Plastic goods tubs in a delivery robot slide in from behind and rest on cross members, of which this is one; 9,000 are needed a year. It spans two upright sheet walls whose inner faces are 339 mm apart, each with two clearance holes for M4 screws, level with each other and 14 mm apart, and taking the span's middle as datum the tub's five narrow skids cross it at 0, ±60 and ±120 mm. All 150 N of goods may stand on one member, perhaps on the middle skid alone, and a motor lies 12 mm below the skids.

A straight bar between two walls needs no more than a saw, a drill and a tap. I take round-edged flat bar of 6061-T6, 25 wide and 8 high, cut to 339 mm. Eight millimetres leave 4 mm of air over the motor.

With 150 N on the middle skid and the ends taken as free to turn, the moment is 150 × 339 / 4 = 12.7 N m. The section modulus is 267 mm³, so the stress is 48 MPa, far below the alloy's yield, and the bar sags about 1.7 mm.

Each end has two M4 threads, 10 mm deep. Two screws rather than one keep the bar from turning when a tub is pushed over it. The bar's 2 mm edge radius comes with the stock and leads the skids up without scraping them.

CAD program (CadQuery, mm):

```python
"""Liner bearer."""

import cadquery as cq

SIDES = (-1, 1)
FRAME_X = 169.5
BEARER, BEARER_R, BEARER_PITCH = (25, 8), 2, 14

TAP_DRILL = {3: 2.5, 4: 3.3, 5: 4.2, 6: 5, 8: 6.8}


def blind_depths(m):
    """Depth of the thread, and of the tap drill's full diameter."""
    return 2.5 * m, 3 * m + 1


def make_liner_bearer():
    """Its round edges lead the liner in."""
    bearer = cq.Workplane("XY").box(2 * FRAME_X, *BEARER).edges("|X").fillet(BEARER_R)
    m = 4
    thread, drilled = blind_depths(m)
    for s in SIDES:
        end = cq.Workplane("YZ", origin=(s * FRAME_X, 0, 0)).pushPoints(
            [(t * BEARER_PITCH / 2, 0) for t in SIDES]
        )
        bearer = bearer.cut(end.circle(m / 2).extrude(-s * thread))
        end = cq.Workplane("YZ", origin=(s * FRAME_X, 0, 0)).pushPoints(
            [(t * BEARER_PITCH / 2, 0) for t in SIDES]
        )
        bearer = bearer.cut(end.circle(TAP_DRILL[m] / 2).extrude(-s * drilled))
    return bearer


result = make_liner_bearer()
```
